A gel tank docks to its power module with two 4 mm pins, 140 mm apart. Design the cover over one pin's contact. It keeps fingers off the contact and separates it from the mains board, whose edge is 8.5 mm beside the pin's axis. It stops the docking tank, at up to 15 N, and carries half the module when the tank is lifted: 2 N, centred 36 mm beyond the stop.

Measure from the stop plane and the module's floor. The pin's axis is 14.5 mm up; its full diameter reaches 13.5 mm in, and from there it tapers to a 2.7 mm tip at 16 mm. A shroud round it, 15 mm outside and 12 mm inside, meets the stop. Catch pins 3 mm off, and allow 0.8 mm sideways once docked.

The contact is 11.6 mm wide and 23.5 mm high, from 4.6 to 22.2 mm in, with a gap of 2.6 mm over the pin; its screwed foot is 11.4 mm high and ends at 34 mm. Its soldered wire leaves 21 mm up, left or right. The floor offers two guides 16.1 mm apart at the front, and a screw boss 7.5 mm high at 40.8 mm. Yearly need: 10,000.

With mains beside it, the cover is moulded in flame-retardant PC-ABS. It is open below, so it drops over the contact after wiring. Slits 4 mm wide run up both sides to clear the wire, and one moulding therefore serves both positions.

The front wall is about 3.7 mm thick, to hold a 3 mm deep funnel and a short straight mouth. At 35 degrees the funnel opens to 9.7 x 8.7 mm, enough for a pin 3 mm off, yet inside the shroud's 12 mm bore, so the shroud's rim still lands on flat wall. The mouth is 5.6 mm wide for the 0.8 mm of sideways error, but only 4.6 mm high, to limit droop.

A lifted module tips its far side down. A keel under the roof, 0.35 mm above the pin, then bears on it with 2 N x 33 mm / 10.5 mm = 6.3 N, while the mouth's lower edge holds the pin from below.

At 15.8 mm wide, the hood has 0.15 mm of play at each guide, so one screw is enough. The roof steps down over the foot and the boss.

The model, in build123d:

```python
"""Socket hood. Shuts a contact in. Mouth and keel hold the pin level, so that the module stays on when the tank is lifted."""

from math import radians, tan
from build123d import *

DRAFT, WALL = 0.5, 2.5
LEAN = tan(radians(DRAFT))
PLUG_Z = 20
SHROUD_D = 15
BASE_Z = 3
FLOOR = BASE_Z + WALL
SCREW_HOLE = 3.2
HOOD_W = 15.8
HOOD_T = 1.5
HOOD_SCREW_X, HOOD_SEAT_H, HOOD_AXIS_H = 40.8, 7.5, PLUG_Z - FLOOR
HOOD_STEPS = [(26.5, 25.5), (36.5, 13.5), (46, HOOD_SEAT_H + HOOD_T)]  # length and height over the leaves, their screw and its own boss
MOUTH_W, MOUTH_H, MOUTH_L, FUNNEL_L, FUNNEL_ANGLE = 5.6, 4.6, 3.6, 3, 35
KEEL_L, WIRE_SLIT_X, WIRE_SLIT_W, WIRE_SLIT_H = 14.5, 17.5, 4, 22.8


def hood_mouth():
    """A funnel leads the pin in; the mouth is wider than high, for the tolerance of the plugs' spacing."""
    with BuildPart() as mouth:
        with BuildSketch(Plane.YZ.offset(FUNNEL_L)) as throat:
            with Locations((0, HOOD_AXIS_H)):
                SlotOverall(MOUTH_W, MOUTH_H)
        extrude(amount=MOUTH_L - FUNNEL_L + 0.5)
        extrude(throat.sketch, -FUNNEL_L - 0.5, taper=-FUNNEL_ANGLE)
    return mouth.part


def hood_body(inset=0, face=0):
    with BuildPart() as body:
        for length, height in HOOD_STEPS:
            with BuildSketch():
                with Locations((length - inset, 0)):
                    Rectangle(length - inset - face, HOOD_W - 2 * inset, align=(Align.MAX, Align.CENTER))
            extrude(amount=height - inset, taper=DRAFT)
    return body.part


outside, inside, mouth = hood_body(face=(SHROUD_D / 2 - HOOD_AXIS_H) * LEAN), hood_body(HOOD_T, MOUTH_L), hood_mouth()
roof = HOOD_STEPS[0][1] - HOOD_T
with BuildPart() as hood:
    add(outside)
    add([inside, mouth], mode=Mode.SUBTRACT)
    with BuildSketch(Plane.XY.offset(roof)):
        with Locations((MOUTH_L, 0)):
            Rectangle(KEEL_L - MOUTH_L, HOOD_T, align=(Align.MIN, Align.CENTER))
    extrude(amount=HOOD_AXIS_H + MOUTH_H / 2 + 0.05 - roof, taper=DRAFT)
    with BuildSketch():
        with Locations((WIRE_SLIT_X, 0)):
            Rectangle(WIRE_SLIT_W, 2 * HOOD_W)
    extrude(amount=WIRE_SLIT_H, taper=DRAFT, mode=Mode.SUBTRACT)
    with Locations((HOOD_SCREW_X, 0, HOOD_SEAT_H)):
        Hole(SCREW_HOLE / 2, 2 * HOOD_T)

result = hood.part
```
